The cable box at the back of a servo motor needs a lid that fitters can take off to reach the plugs. The box's rim is z = 0: 140.8 mm square outside, corners R16.4, wall 4.5 mm. Inside its corners, level with the rim, stand 8 mm posts at (±54.5, ±54.5), each with an M4 thread. A spinning shaft ends 1 mm below the rim, on the centre. A soft sponge gasket, 2 mm thick and 3.3 wide, lies on the wall and wants about a third of squeeze. You have 10 mm behind the rim. The lid carries no load beyond knocks, but coolant splashes on it and the motor must reach IP65. The box is about 100 °C hot. We build 3,000 motors a year with one lid each.

With its holes, feet and rounded edge formed in the die, this lid needs no machining, so I make it a pressure die casting in A380. It stands 4 mm behind the box's rim, with a 3 mm radius round the outer edge.

A recess of 1.35 mm takes the gasket and squeezes it by 32%. A 1.1 mm rim and four feet rest metal to metal on the box and its posts, so the screws can't crush the sponge further or bow the lid. The recess also leaves 2.35 mm over the shaft's end.

The screws lie inside the gasket line, so water could follow them in. Each foot therefore has a pocket for a small O-ring round its screw. Four lips, 60 mm long, reach 1.65 mm into the box with 0.52 mm of play a side at its rim and centre the lid. The holes are countersunk for M4 heads.

The part in CadQuery (millimetres):

```python
"""Rear cover."""

from math import radians, tan
import cadquery as cq

SIDE = 142
SHIELD_L, SHIELD_CORNER, SHIELD_DRAFT = 50, 17, 0.7
COVER_T, COVER_EDGE = 4, 3  # the cover is the casting's rounded rear edge
WALL = 4.5
COVER_SCREW_U = 54.5
COVER_CLEAR, COVER_SINK = 4.5, 9  # for ISO 10642 M4
COVER_FOOT_D, COVER_GLAND_D, COVER_GLAND_DEPTH = 8.6, 6.6, 0.78  # feet on the posts, each with an O-ring 4 x 1 round its screw
SPONGE_ROOM = 1.35
COVER_RIM, COVER_LIP, COVER_LIP_L, COVER_LIP_H = 1.1, 2, 60, 3
SHIELD_TOP_SIDE = SIDE - 2 * SHIELD_L * tan(radians(SHIELD_DRAFT))
SHIELD_TOP_CORNER = SHIELD_CORNER - (SIDE - SHIELD_TOP_SIDE) / 2
COVER_SPOTS = [(i * COVER_SCREW_U, j * COVER_SCREW_U) for i in (-1, 1) for j in (-1, 1)]

outline = cq.Sketch().rect(SHIELD_TOP_SIDE, SHIELD_TOP_SIDE).vertices().fillet(SHIELD_TOP_CORNER)
cover = (
    cq.Workplane("XY")
    .placeSketch(outline)
    .extrude(COVER_T, taper=3)
    .faces(">Z")
    .edges()
    .fillet(COVER_EDGE)
)

inner = SHIELD_TOP_SIDE - 2 * COVER_RIM
recess = cq.Sketch().rect(inner, inner).vertices().fillet(SHIELD_TOP_CORNER - COVER_RIM)
cover = cover.cut(cq.Workplane("XY").placeSketch(recess).extrude(SPONGE_ROOM, taper=5))

# lips that centre it in the shield
lips = (
    cq.Workplane("XY", origin=(0, 0, SPONGE_ROOM))
    .workplane(invert=True)
    .polarArray(SHIELD_TOP_SIDE / 2 - WALL - 0.4 - COVER_LIP / 2, 0, 360, 4)
    .slot2D(COVER_LIP_L, COVER_LIP, 90)
    .extrude(COVER_LIP_H, taper=5)
)
cover = cover.union(lips)

foot = cq.Solid.makeCone(COVER_FOOT_D / 2, COVER_FOOT_D / 2 + 0.2, SPONGE_ROOM)
feet = cq.Workplane("XY").pushPoints(COVER_SPOTS).eachpoint(lambda loc: foot.moved(loc), combine=True)
glands = cq.Workplane("XY").pushPoints(COVER_SPOTS).circle(COVER_GLAND_D / 2).extrude(COVER_GLAND_DEPTH)
cover = cover.union(feet).cut(glands)

floor = cover.faces(cq.selectors.NearestToPointSelector((0, 0, SPONGE_ROOM))).val()
cover = cover.newObject([edge for wire in floor.innerWires() for edge in wire.Edges()]).fillet(0.5)

cover = (
    cover.copyWorkplane(cq.Workplane("XY", origin=(0, 0, COVER_T)))
    .pushPoints(COVER_SPOTS)
    .cskHole(COVER_CLEAR, COVER_SINK, 90)
)

result = cover
```
